Please design the piece that keeps a rover's battery from sliding on the floor; a separate strap holds it down. Datum: the battery's centre at floor level, x toward the rover's end.

- Battery: 65 (x) x 151 (y) x 94 mm, 3 mm corners, 1.25 kg. Cases vary by 1 mm.
- A foam liner 4 mm thick goes round the case and works when squeezed to 3.
- The strap is 24 mm wide. Its feet lie from y = 77 to 99 on each side and need support. M4 studs rise from the floor at y = ±91.
- 10 mm posts stand at x = 20, y = ±92. A 66 mm round foot is centred at x = -80.
- An end rail 18 mm high crosses the floor from x = 90 to 100, screwed on from below. The battery leaves toward +x after the strap and this rail come off. It can be lifted only 5 mm, because its fuse then meets the tray above.

Slopes reach 20°, in sand and dust. Two a year.

On a 20° slope the battery pushes sideways with 1.25 x 9.81 x sin 20° = 4.2 N, so a low frame is enough. Height is the real limit. At 3 mm thick, the battery lifts over the frame within its 5 mm and, with the end rail off, slides out.

I laser-cut it from 6061 plate, with no folds and no machining afterwards. The opening is 71 x 157 mm, which leaves 3 mm all round for the squeezed liner. The frame round it is 4 mm wide.

Two ears, 24 mm wide like the strap, reach out to y = ±99. The strap's feet rest on them, and the studs pass through 4.5 mm holes at ±91, so the same nuts clamp strap and nest. The ears end 3 mm short of the posts in x.

The part in build123d (millimetres):

```python
"""Battery nest."""

from collections import namedtuple
from build123d import *

PITCH = {2: 0.4, 2.5: 0.45, 3: 0.5, 4: 0.7, 5: 0.8, 6: 1, 12: 1.5, 16: 1.5}
CLEAR = {2: 2.4, 2.5: 2.9, 3: 3.4, 4: 4.5, 5: 5.5, 6: 6.6}
SUNK = 2.24  # head of an ISO 10642 screw, in diameters
Z = Vector(0, 0, 1)
BELOW = (Align.CENTER, Align.CENTER, Align.MAX)
Holes = namedtuple("Holes", "kind size depth out points")


def mouths(holes):
    return [Plane(origin=p, z_dir=holes.out).location for p in holes.points]


def cut_holes(*chart):
    for holes in chart:
        kind, size, depth = holes[:3]
        with Locations(*mouths(holes)):
            Cylinder((CLEAR[size] if kind in ("clear", "sunk") else size) / 2, depth, align=BELOW, mode=Mode.SUBTRACT)
            if kind == "tap":
                Cylinder((size - PITCH[size]) / 2, depth + 3 * PITCH[size], align=BELOW, mode=Mode.SUBTRACT)
            if kind == "sunk":
                Cone(size / 2, SUNK * size / 2, (SUNK - 1) * size / 2, align=BELOW, mode=Mode.SUBTRACT)


BATTERY = (65, 151, 94)
NEST_T, NEST_RIM = 3, 7
LINER_SQUEEZED = 3
STRAP_W = 24
STRAP_FOOT = 22
STRAP_GAP = 1.5
STRAP_SIDE = BATTERY[1] / 2 + STRAP_GAP
STRAP_SCREWS = [(0, s * (STRAP_SIDE + 14), 0) for s in (1, -1)]


def round_battery(by):
    with BuildSketch(mode=Mode.PRIVATE) as shape:
        RectangleRounded(BATTERY[0] + 2 * by, BATTERY[1] + 2 * by, 3 + by)
    return shape.sketch


with BuildPart() as nest:
    with BuildSketch():
        add(round_battery(NEST_RIM))
        RectangleRounded(STRAP_W, 2 * (STRAP_SIDE + STRAP_FOOT), 3)
        add(round_battery(LINER_SQUEEZED), mode=Mode.SUBTRACT)
    extrude(amount=NEST_T)
    cut_holes(Holes("clear", 4, NEST_T, -Z, STRAP_SCREWS))

result = nest.part
```
